Soft end stop for the carriage of a small linear axis, two side by side at each end.

- Pushes by hand tool into a plain blind hole, 7 mm across and 6 deep, in an aluminium cover. It must stay there without glue.
- At the end of its stroke the carriage's flat face stands 6 mm from the face around the hole. Leave 0.5 mm free.
- Space around the hole: 11 mm across.
- Contact is slow, during setting up. The drive can then lean on the pair with 810 N.
- Grease may reach it.
- 12,000 a year.

At 12,000 a year, a soft part that has to grip a plain hole is best moulded in one piece. TPU is elastic, tough and stands grease.

The head is 5.5 mm long, which leaves the 0.5 mm gap. It is 10 mm across at the shoulder, inside the 11 mm space, and tapers to 9 mm with a rounded rim. Each buffer takes 405 N. The flat of the tip is about 38 mm², so it starts at some 11 MPa, and the contact spreads as the head gives.

The stem is 7.4 mm with a 7.8 mm barb, both oversize for the 7 mm hole, so it holds by its own squeeze. A 3 mm bore right through lets the stem close inward as it goes in and gives trapped air a way out. The stem is 5 mm long in a 6 mm hole, so the shoulder seats first. The mould parts at that shoulder.

CAD program (CadQuery, mm):

```python
"""Buffer. x from its shoulder toward the carriage."""

import cadquery as cq

RESERVE = 0.5  # from each end of the stroke to its buffers, for the tolerances
BUFFER_D = 10
BUFFER_L = 6 - RESERVE
BUFFER_STEM_D, BUFFER_BARB_D, BUFFER_STEM_L, BUFFER_BORE = 7.4, 7.8, 5, 3


def turned(outline):
    """A round body about x from its outline (x, diameter)."""
    return (
        cq.Workplane("XY")
        .polyline([(x, d / 2) for x, d in outline])
        .close()
        .revolve(360, (0, 0, 0), (1, 0, 0))
    )


buffer = turned([
    (-BUFFER_STEM_L, BUFFER_BORE + 0.4), (-BUFFER_STEM_L, BUFFER_STEM_D - 1), (1.7 - BUFFER_STEM_L, BUFFER_BARB_D), (2 - BUFFER_STEM_L, BUFFER_BARB_D),
    (2.2 - BUFFER_STEM_L, BUFFER_STEM_D), (0, BUFFER_STEM_D), (0, BUFFER_D), (BUFFER_L, BUFFER_D - 1), (BUFFER_L, BUFFER_BORE),
])
buffer = buffer.faces(">X").edges(cq.selectors.RadiusNthSelector(-1)).fillet(0.8)

result = buffer
```
